We need the inner pole piece for one phase of a can-stack stepper. Two of them stand back to back in each motor, the second turned over about the Y axis, and their teeth must then lie 7.5° apart (modulo 30°). Datum: motor axis, back face z = 0, coil toward +z, terminals toward −Y.

- It closes a steel cup of 33.4 mm bore, flush with the rim. The rim has a notch 4.1 wide and 0.8 deep at y = 6 on the +X side, out to radius 17.5.
- The cup's 12 teeth are centred at −93.75° and every 30° on, 2.4 mm wide at the root and 1.2 at the tip. Their tips are at z = 1.5.
- An 18 mm magnet turns inside, up to z = 6.
- The coil former has a 20.6 mm bore. Two cones on it, 1.5 mm across and 0.3 high, want pits at (10, 10) and (−10, −10).
- Its terminal block, 5.4 wide, passes through your plane from y = −13.8 outward.

Yearly need: 1,000,000.

This part carries flux from the cup's wall to the magnet, so it is low-carbon galvanised steel, 0.8 mm to match the notch. A progressive die pierces the star, bends the teeth up and blanks the ring.

At 33.46 mm it presses into the cup with 0.06 mm of interference and leaves no air gap there. A 4 mm lug in the notch clocks it, with 0.05 mm at each side, or about 0.2°, and stops it flush.

The teeth stand midway between the cup's, at −78.75° and every 30° on. Turned over, they come to −101.25°, which gives the 7.5°. They taper from 2.4 to 1.2 mm, reach z = 6.5 and leave 0.25 mm round the magnet.

Two half-sheared pegs, 1.6 mm across and 0.4 high, enter 1.7 mm holes in the opposite yoke. The pits behind them take the coil former's cones, so one press stroke locates both neighbours. A 6 mm cut-out clears the terminal block.

The model, in CadQuery:

```python
"""Inner yoke. Back on z = 0. Its lug ends flush with the can."""

import math
import cadquery as cq

SHEET = 0.8                     # the yoke's sheet, and the cup's
CORNER = 0.4                    # corners of punches
PEG_D = 1.6                     # half-sheared pegs, and the pits behind them
CAN_D = 35
LUG_W, LUG_Y = 4, 6             # a yoke's lug, which clocks it in its cup and is shut in by the other cup's rim, and its place behind the axis
CUP_BORE = CAN_D - 2 * SHEET
TEETH = 12                      # 24 poles a phase
BORE_D = 18.5
TOOTH_ROOT, TOOTH_TIP = 2.4, 1.2
TOOTH_H = 6.5                   # from the outer face
TOOTH_BEND = 0.65               # inner radius
RELIEF_R = 11.4                 # floor of the gaps between the teeth
TOOTH_PITCH = 360 / TEETH
STEP = TOOTH_PITCH / 4
YOKE_TOOTH = -90 - STEP / 2 + TOOTH_PITCH / 2
BEND_START = BORE_D / 2 + SHEET + TOOTH_BEND
YOKE_D = CUP_BORE + 0.06        # tight in the cup's mouth to close the magnetic path; the two cups, welded rim to rim, hold it
YOKE_CUT_W, YOKE_CUT_Y = 6, -13.5       # room for the terminal block
YOKE_PEG_AT = 10                # x and y of the pegs and their holes
PEG_H, PEG_HOLE = 0.4, 1.7


def claw_tooth():
    """One tooth on +X, bent up from a plate that lies on z = 0."""
    knee = SHEET + TOOTH_BEND
    c = math.sqrt(0.5)
    bend = (
        cq.Workplane("XZ")
        .moveTo(BEND_START, 0)
        .threePointArc((BEND_START - knee * c, knee - knee * c), (BORE_D / 2, knee))
        .lineTo(BORE_D / 2 + SHEET, knee)
        .threePointArc((BEND_START - TOOTH_BEND * c, knee - TOOTH_BEND * c), (BEND_START, SHEET))
        .close()
        .extrude(TOOTH_ROOT / 2, both=True)
    )
    claw = (
        cq.Workplane("YZ")
        .workplane(offset=BORE_D / 2)
        .polyline([(-TOOTH_ROOT / 2, knee), (TOOTH_ROOT / 2, knee), (TOOTH_TIP / 2, TOOTH_H), (-TOOTH_TIP / 2, TOOTH_H)])
        .close()
        .extrude(SHEET)
    )
    return bend.union(claw)


def claw_window(first_tooth):
    """The opening that the teeth leave in a plate once they stand up."""
    tabs = (
        cq.Workplane("XY")
        .polarArray(BEND_START + TOOTH_ROOT / 2, 0, 360, TEETH)
        .rect(TOOTH_ROOT, TOOTH_ROOT)
        .extrude(SHEET)
    )
    return (
        cq.Workplane("XY")
        .circle(RELIEF_R)
        .extrude(SHEET)
        .cut(tabs)
        .edges("|Z")
        .filter(lambda e: math.hypot(e.Center().x, e.Center().y) > RELIEF_R - 0.01)
        .fillet(CORNER)
        .rotate((0, 0, 0), (0, 0, 1), first_tooth)
    )


def yoke_pegs():
    return [(YOKE_PEG_AT, YOKE_PEG_AT), (-YOKE_PEG_AT, -YOKE_PEG_AT)]


tooth, window = claw_tooth(), claw_window(YOKE_TOOTH)

lug = (
    cq.Workplane("XY")
    .center(CAN_D / 4, LUG_Y)
    .rect(CAN_D / 2, LUG_W)
    .extrude(SHEET)
    .intersect(cq.Workplane("XY").circle(CAN_D / 2).extrude(SHEET))
)
terminal_cut = cq.Workplane("XY").center(0, YOKE_CUT_Y - 5 / 2).rect(YOKE_CUT_W, 5).extrude(SHEET)

yoke = (
    cq.Workplane("XY")
    .circle(YOKE_D / 2)
    .extrude(SHEET)
    .union(lug)
    .cut(terminal_cut)
    .edges("|Z")
    .filter(lambda e: e.Center().y < YOKE_CUT_Y + 0.01)
    .fillet(CORNER)
    .cut(window)
)
for i in range(TEETH):
    yoke = yoke.union(tooth.rotate((0, 0, 0), (0, 0, 1), YOKE_TOOTH + i * TOOTH_PITCH))

# Back to back, each yoke's pegs enter the other's holes.
holes = cq.Workplane("XY").pushPoints([(-x, y) for x, y in yoke_pegs()]).circle(PEG_HOLE / 2).extrude(SHEET)
pegs = cq.Workplane("XY").pushPoints(yoke_pegs()).circle(PEG_D / 2).extrude(-PEG_H)
pits = cq.Workplane("XY").workplane(offset=SHEET - PEG_H).pushPoints(yoke_pegs()).circle(PEG_D / 2).extrude(PEG_H)

result = yoke.cut(holes).union(pegs).cut(pits)
```
